In this robot a crank at the shoulder moves the forearm through a link. Datum: the lower pin's centre, z toward the upper pin, x forward, y along the pins.
- Pins: 50 mm, 1,050 mm apart, each in a fork with an 80 mm gap.
- At each pin the link houses two taper roller bearings, 50 × 80 × 20, with a 16 mm spacer between their inner rings, and a lip seal, 60 × 80 × 8, outside each.
- Force along the line of the pins: 40 kN held, 106 kN at peak, push or pull.
- At the end of travel, the crank's hub fills everything ahead of x = −29 between z = 350 and 470.
- The bearings are greased from behind, in abrasive dust.
- 600 a year.

The hub rules out a straight bar, so the shank bows backward. At z = 390 its middle lies 94 mm behind the pins' line and its front face at x = −34, 5 mm clear. At z = 470 just under 2 mm are left.

The bow turns push and pull into bending. The shank's worst place is near z = 520, where the solid section is 107 × 74 mm and 80 mm off the line: 106 kN × 80 mm / 141,000 mm³ = 60 MPa, plus 13 direct. Ductile iron takes 73 MPa easily, and a sand casting gives the bow and the eyes in one piece.

The eyes are faced to 72 mm, which leaves 4 mm to each fork cheek. Each bearing seat is bored 0.03 under 80 mm, against a 16 mm wide shoulder bored to 73 mm so that the cages run free. An M8 grease port enters each eye from behind. Two 8.5 mm holes through the shank hold the casting for machining.

The model, in CadQuery:

```python
"""Link."""

import math
import cadquery as cq

ARM_LENGTH = 1050
DRAFT, STOCK = 1.2, 3
SLOPE = math.tan(math.radians(DRAFT))
TAP_DRILL = {8: 6.8}
PRESS = -0.03

LINK_ROWS = [(0, -48, 48, 31), (130, -95, 16, 32), (260, -138, -17, 35), (390, -153, -34, 37), (520, -133, -26, 37), (650, -110, -10, 36), (780, -87, 7, 35),
             (915, -64, 24, 33), (ARM_LENGTH, -42, 42, 31)]

# Two tapered roller bearings in an eye
RACE, WIDTH = 80, 20
EYE = 36  # half width
R = 58
SEAL = 8  # the width of the lip seal outside each bearing
CUP_SHOULDER = 73


def lozenge(u0, u1, v0, v1, r):
    """An oblong with draft to both sides of a parting at v = 0."""
    a, b = -v0 * SLOPE, v1 * SLOPE
    corners = [(u0, 0), (u0 + a, v0), (u1 - a, v0), (u1, 0), (u1 - b, v1), (u0 + b, v1), (u0, 0)]
    sketch = cq.Sketch().polygon(corners).vertices("<Y or >Y").fillet(r).reset()
    return sketch.faces().val().outerWire()


def turned(profile, z):
    """Revolves corners (radius, distance along Y) about the eye's axis."""
    return cq.Workplane("XY", origin=(0, 0, z)).polyline(profile).close().revolve(360, (0, 0), (0, 1))


def link_casting():
    rows = [lozenge(back, front, -half, half, 14).moved(cq.Location(cq.Vector(0, 0, z))) for z, back, front, half in LINK_ROWS]
    part = cq.Workplane(obj=cq.Solid.makeLoft(rows))
    y = EYE + STOCK
    for z in (0, ARM_LENGTH):
        part = part.union(turned([(0, -y), (R - 1, -y), (R, 0), (R - 1, y), (0, y)], z))
    return part


def eye_seats(z):
    """The eye faces, the bearing seats with their leads, and the cage room between them."""
    face, top = R + 5, EYE + STOCK + 1
    bore, floor = (RACE + PRESS) / 2, EYE - SEAL - WIDTH
    half = [(CUP_SHOULDER / 2, floor), (bore, floor), (bore, EYE - 1), (bore + 1, EYE), (face, EYE), (face, top), (0, top)]
    return turned([(r, -y) for r, y in reversed(half)] + half, z)


def make_link():
    part = link_casting()
    for z in (0, ARM_LENGTH):
        part = part.cut(eye_seats(z))

    # grease inlets: a thread at the mouth of a passage
    inlets = cq.Workplane("YZ", origin=(-R, 0, 0)).pushPoints([(0, 0), (0, ARM_LENGTH)])
    part = part.cut(inlets.circle(8 / 2).extrude(11))
    part = part.cut(inlets.circle(TAP_DRILL[8] / 2).extrude(30))

    # tooling holes
    tooling = cq.Workplane("XZ", origin=(0, 38, 0)).pushPoints([(-45, 150), (-24, 890)]).circle(8.5 / 2).extrude(76)
    return part.cut(tooling)


result = make_link()
```
